Two covers close a turning camera head against rain and jets of water; they meet in the upright plane through the pan axis, square to the cross shaft. That makes 200 a year. The datum is where both axes cross.

The 25 mm shaft leaves each cover through a 25 × 32 × 4 seal, and a camera's hub turns past from 70 mm outward. A bearing cheek inside has its outer face at 58, with M3 threads 23.5 ahead of and behind the shaft. Below, a 120 × 130 × 5 lip seal, its middle 88 under the datum, turns with the covers on a fixed base of 120 diameter; the base widens from 92.5 down. Machinery that turns along reaches 62 mm from the pan axis below the shaft; near the seam, it is so wide only from 45 to 51 under the datum. The covers bear only their seals and a hand's push, and must come off for service.

Seal seats, bosses and grooves all draw along the shaft, so with some draft a two-part mould without slides could make the cover. For 200 a year I print it in PA12, with 3 mm walls: that needs no tool, and the solid pillars, which would leave sink marks in a moulding, do no harm. If the numbers grow, a mould is worth a quote.

The form is half a T: an upright neck of 68 mm radius for the machinery, blended with 12 mm into a barrel of 65 round the shaft. The barrel ends at 69, 1 mm short of the camera's hub.

The large seal lies in a groove of 130 × 5 between two ledges, which close round it when the halves meet. At the shaft, a thick boss holds the small seal in a 32 mm seat.

Two sunk M3 screws go through solid pillars into the cheek, so tightening them doesn't bend the wall. Along the seam, two screw holes face two insert holes in grooves. They change places when the part is turned by 180°, so one shape serves both sides. Silicone in the seam, in the large seal's groove and under the heads of the two screws into the cheek keeps water out; it is renewed whenever the covers come off.

The model, in build123d:

```python
"""Head cover. The origin is on the pan axis, 141 under the datum; z points up, x outward along the shaft, and the front is -y."""

import math
from build123d import *

BASE = (Align.CENTER, Align.CENTER, Align.MIN)
UP = (0, 0, 1)
LEFT = (1, 0, 0)
AFT = (0, 1, 0)
CLEAR = {3: 3.4, 4: 4.5, 5: 5.5, 6: 6.6, 8: 9, 10: 11}
TILT_Z = 141
SEAM_Z = 48
PAN_SEAL, PAN_SEAL_Z, SEAL_LEDGE = (120, 130, 5), 50.5, (124, 1.5)  # lip seal between two ledges of the covers; it runs on the base's step
PLATFORM_Z = 90
CHEEK_X = 48
CHEEK_T = 10
COVER_SCREW_Y = 23.5
BARREL_R, BARREL_X, NECK_R, NECK_BLEND, COVER_WALL, SEAM_GAP = 65, 69, 68, 12, 3, 0.4
SEAM_SCREW_R, SEAM_SCREW_Z, SEAM_SCREW_ANGLE, SEAM_SEAT, SEAM_POCKET = 61, 83, 45, 6, 6.6  # two screws in the neck, two high in the barrel, in grooves on both sides of the seam


def at(point, way=UP, across=None):
    """The place whose z points that way."""
    return Plane(origin=point, z_dir=way, x_dir=across).location


def rod(d, z0, z1, mode=Mode.ADD):
    with Locations((0, 0, min(z0, z1))):
        Cylinder(d / 2, abs(z1 - z0), align=BASE, mode=mode)


def bore(d, z0, z1):
    rod(d, z0, z1, Mode.SUBTRACT)


def block(width, length, z0, z1, mode=Mode.ADD):
    with Locations((0, 0, min(z0, z1))):
        Box(width, length, abs(z1 - z0), align=BASE, mode=mode)


def head_body(wall):
    """The T of neck and cross barrel, blended outside."""
    with BuildPart() as part:
        neck = [(NECK_R - wall, SEAM_Z + 1 - wall), (NECK_R - 1 - wall, PLATFORM_Z), (BARREL_R - 3 - wall, TILT_Z)]
        with BuildSketch(Plane.XZ):
            with BuildLine():
                ThreePointArc(*neck)
                Polyline(neck[-1], (0, TILT_Z), (0, neck[0][1]), neck[0])
            make_face()
        revolve(axis=Axis.Z)
        with BuildSketch(Plane.XY.offset(TILT_Z)) as barrel:
            Polygon((-5, 0), (BARREL_X - wall, 0), (BARREL_X - wall, BARREL_R - 2 - wall), (-5, BARREL_R - wall), align=None)
            fillet(barrel.vertices().group_by(Axis.X)[-1].sort_by(Axis.Y)[-1], 12 - wall)
        revolve(axis=Axis((0, 0, TILT_Z), LEFT))
        if not wall:
            fillet([edge for edge in part.edges().filter_by(GeomType.BSPLINE) if edge.center().X > 0], NECK_BLEND)
    return part.part


COVER_SEAT = BARREL_X - 3.5
SEAM_SCREWS = [at((0, end * SEAM_SCREW_R * math.cos(a), z + SEAM_SCREW_R * math.sin(a)), LEFT, (0, end * math.cos(a), math.sin(a)))
               for end in (-1, 1) for z, a in ((SEAM_SCREW_Z, 0), (TILT_Z, math.radians(SEAM_SCREW_ANGLE)))]  # x outward; two for screws, then two for inserts


def seam_groove(wall):
    with BuildSketch() as flat:
        with Locations((SEAM_POCKET, 0)):
            SlotCenterToCenter(2 * SEAM_POCKET, SEAM_POCKET + 2 * wall)
    return flat.sketch


with BuildPart() as part:
    add(head_body(0))
    with BuildPart(mode=Mode.SUBTRACT):
        add(head_body(COVER_WALL))
        with Locations(at((0, 0, TILT_Z), LEFT, AFT)):
            bore(39, BARREL_X - 6, BARREL_X)
            with Locations((COVER_SCREW_Y, 0), (-COVER_SCREW_Y, 0)):
                bore(10, CHEEK_X + CHEEK_T, BARREL_X)
        with BuildSketch(*[Plane(place) for place in SEAM_SCREWS]):  # ribs behind the grooves
            add(seam_groove(COVER_WALL - 0.5))
        extrude(amount=BARREL_X, both=True, mode=Mode.SUBTRACT)
        rod(2 * NECK_R, SEAM_Z + 1, PAN_SEAL_Z + PAN_SEAL[2] + SEAL_LEDGE[1], Mode.SUBTRACT)
        rod(SEAL_LEDGE[0], SEAM_Z, PAN_SEAL_Z + PAN_SEAL[2] + SEAL_LEDGE[1])
        rod(PAN_SEAL[1], PAN_SEAL_Z, PAN_SEAL_Z + PAN_SEAL[2])
    split(bisect_by=Plane.YZ)
    with BuildPart(mode=Mode.SUBTRACT):  # the seam's shadow groove
        block(2 * SEAM_GAP, 3 * NECK_R, SEAM_Z, TILT_Z + NECK_R)
        add(head_body(1), mode=Mode.SUBTRACT)
    with Locations(at((0, 0, TILT_Z), LEFT, AFT)):
        bore(27, 0, BARREL_X)
        bore(32, BARREL_X - 4, BARREL_X)
        with Locations((COVER_SCREW_Y, 0), (-COVER_SCREW_Y, 0)):
            bore(CLEAR[3], CHEEK_X, BARREL_X)
            bore(6.2, COVER_SEAT, BARREL_X)
    with BuildSketch(*[Plane(place).offset(SEAM_SEAT) for place in SEAM_SCREWS]):
        add(seam_groove(0))
    extrude(amount=BARREL_X, mode=Mode.SUBTRACT)
    for d, places in ((CLEAR[3], SEAM_SCREWS[:2]), (4, SEAM_SCREWS[2:])):
        with Locations(*places):
            bore(d, 0, SEAM_SEAT)

result = part.part
```
